Two rollers in a robot vacuum cleaner's brush head, one at 1050 rpm and one at 2100, each end in a steel pin 2.5 mm across that sticks out 8 mm from a flange 18 mm wide. Design the bearing for that end: 100,000 a year, up to 5 N sideways, no oil, with dust and hair about. With the flange's face as zero, a pocket in the housing, open downward and about 9.6 mm wide at its mouth, holds the bearing from 5 mm outward, with its roof 4.55 mm above the pin's axis; a clip-on guard supports it 4.6 mm below the axis and has a wall 10.1 mm out. The user lifts out roller and bearing together and pulls the bearing off to cut away hair, so it mustn't turn in the pocket.

A square block can't turn in its pocket and needs no key, so the cap is 9 mm square with 2 mm corner radii. It is 9.7 mm long and starts 0.3 mm from the flange, which leaves 0.1 mm to the guard's wall.

I mould it in acetal, which runs dry on steel. The pin enters it by 7.7 mm, so at 5 N the pressure is 5 / (2.5 × 7.7) = 0.26 MPa, and at 2100 rpm the pin's surface moves at 0.27 m/s. The product, 0.07 MPa·m/s, is modest for acetal, so no separate bush is needed.

The bore is 2.62 mm, giving 0.12 mm of play. It is blind: 8.2 mm deep with a closed end of 1.5 mm, so dirt can enter only at the flange. The sides taper by 0.5° toward the open end, so the part leaves its mould without slides.

The part in CadQuery (millimetres):

```python
"""Bearing cap. z runs outward along the pin's axis, and the flange's face is at z = 82.5."""

import cadquery as cq

ROLLER_XS = (-77, 82.5)
ROLLER_PIN = (2.5, 16)
CAP_D = 9

CAP_XS = (ROLLER_XS[1] + 0.3, ROLLER_XS[1] + 10)

outline = cq.Sketch().rect(CAP_D, CAP_D).vertices().fillet(2)
pin_hole = (
    cq.Workplane("XY", origin=(0, 0, CAP_XS[0]))
    .circle((ROLLER_PIN[0] + 0.12) / 2)
    .extrude(CAP_XS[1] - 1.5 - CAP_XS[0])
)

cap = (
    cq.Workplane("XY", origin=(0, 0, CAP_XS[1]))
    .placeSketch(outline)
    .extrude(CAP_XS[0] - CAP_XS[1], taper=0.5)
    .cut(pin_hole)
)

result = cap
```
